Needed: a 127 mm propeller for a freestyle drone, turning clockwise seen from above. Two go on each craft, so 800 a year, and pilots buy more as spares because they break them.

- It must give 17 N at 32,700 rpm from a motor with 0.19 N m.
- It sits on a flat seat, 11 mm across, over a 5 mm shaft. The shaft's thread runs from 5.5 to 13.5 mm above the seat.
- An M5 lock nut clamps it. Its thread and nylon collar take up 5.9 mm and must be fully engaged.
- The motor's rim, at 14.4 mm radius, is 2 mm below the seat.
- It should bend before it shatters when it hits a branch.
- The maker can't mould a section that is under 1 mm at its thickest point.

Spares by the set and a twisted blade make this a moulding. Polycarbonate is chosen because it bends before it breaks.

Three blades share the thrust at 5.7 N each. The chord is widest about 21 mm out, and the pitch is about 110 mm at two thirds of the radius. Spin loads a blade far more than lift: 0.9 g at 28 mm radius pulls 300 N, or 16 MPa over the 19 mm² beside the hub. Lift adds bending there, so full speed has to be tested.

Sections thin from 2.2 mm near the hub to 1.1 mm at the tip, measured upright. Square to the tilted blade that is 1.9 and 1.05 mm. A tip of 1.0 mm upright would be only 0.96 mm square to the blade, 0.04 mm under the moulding limit. The nose is round and the trailing edge 0.25 mm.

The hub is 7 mm high, so the nut starts on full thread and its collar ends 0.6 mm below the thread's end. Six pockets cored from below leave about 1 mm of wall inside and outside them instead of a thick lump that would sink. Bore, pockets and hub have 0.6 degrees of draft.

The part in CadQuery (millimetres):

```python
"""Propeller CW."""

import math
import cadquery as cq

HUB_D, HUB_H, HUB_BORE, HUB_DRAFT, BLADES = 13.2, 7, 5.05, 0.6, 3  # standard 5 mm propeller bore
POCKETS, POCKET_D, POCKET_AT, POCKET_DEEP = 6, 1.9, 4.6, 5.5  # cored from below
BLADE = [(3.2, 4.2, -4.0, 5.9, 1.2, 2.3), (7, 6.0, -4.6, 6.2, 0.5, 2.2), (13, 8.4, -5.2, 6.4, -0.6, 1.9), (21, 9.2, -4.9, 6.4, -0.8, 1.7),
         (32, 8.4, -3.9, 5.8, 0.1, 1.5), (42, 7.0, -3.0, 5.0, 0.8, 1.3), (52, 5.4, -2.5, 4.1, 1.2, 1.2), (58, 4.1, -2.4, 3.5, 1.3, 1.1),
         (61.5, 2.8, -2.4, 3.0, 1.3, 1.1), (63.5, 0.2, -2.4, 2.1, 1.3, 1.1)]  # thickness is upright: square to the blade, the tip's 1.1 is 1.05
CAMBER, THICKEST = 0.04, 0.47  # parts of the chord
EDGE_LAND = 0.25  # the trailing edge, and the band at the round nose on which the mould parts

CHORD_STEPS = [k / 10 for k in range(11)]  # of half a turn, so that the points crowd at both edges


def blade_line(station, side):
    """Points from the leading to the trailing edge, on the back (side 1) or the face (-1); the nose is round, the tail tapers."""
    radius, lead_y, trail_y, lead_z, trail_z, thickness = station
    points = []
    for step in CHORD_STEPS:
        s = (1 - math.cos(math.pi * step)) / 2
        swell = math.sqrt(s / THICKEST) * ((1 - s) / (1 - THICKEST)) ** ((1 - THICKEST) / THICKEST / 2)
        mean = lead_z + (trail_z - lead_z) * s + CAMBER * (lead_y - trail_y) * 4 * s * (1 - s)
        points.append(cq.Vector(radius, lead_y + (trail_y - lead_y) * s, mean + side * (EDGE_LAND + (thickness - EDGE_LAND) * swell) / 2))
    return points


def blade_section(station):
    back, face = blade_line(station, 1), blade_line(station, -1)
    return cq.Wire.assembleEdges([
        cq.Edge.makeSpline(back, parameters=CHORD_STEPS),
        cq.Edge.makeLine(back[-1], face[-1]),
        cq.Edge.makeSpline(face, parameters=CHORD_STEPS),
        cq.Edge.makeLine(face[0], back[0]),
    ])


def blade_body():
    return cq.Solid.makeLoft([blade_section(station) for station in BLADE])


def hub_cores():
    """The bore and the pockets round it, drafted from below."""
    slope = math.tan(math.radians(HUB_DRAFT))
    bore = cq.Solid.makeCone(HUB_BORE / 2 + HUB_H * slope, HUB_BORE / 2, HUB_H)
    pocket = cq.Solid.makeCone(POCKET_D / 2, POCKET_D / 2 - POCKET_DEEP * slope, POCKET_DEEP)
    return (
        cq.Workplane("XY")
        .polarArray(POCKET_AT, 180 / POCKETS, 360, POCKETS)
        .eachpoint(lambda loc: pocket.moved(loc))
        .add(bore)
    )


def make_propeller_ccw():
    edge = HUB_D / 2 - HUB_H / 2 * math.tan(math.radians(HUB_DRAFT))
    blade = blade_body()
    blades = cq.Workplane("XY").polarArray(0, 0, 360, BLADES).eachpoint(lambda loc: blade.moved(loc))
    return (
        cq.Workplane("XZ")
        .polyline([(0, 0), (edge, 0), (HUB_D / 2, HUB_H / 2), (edge, HUB_H), (0, HUB_H)])
        .close()
        .revolve(360, (0, 0), (0, 1))
        .union(blades)
        .cut(hub_cores())
    )


result = make_propeller_ccw().mirror("XZ")
```
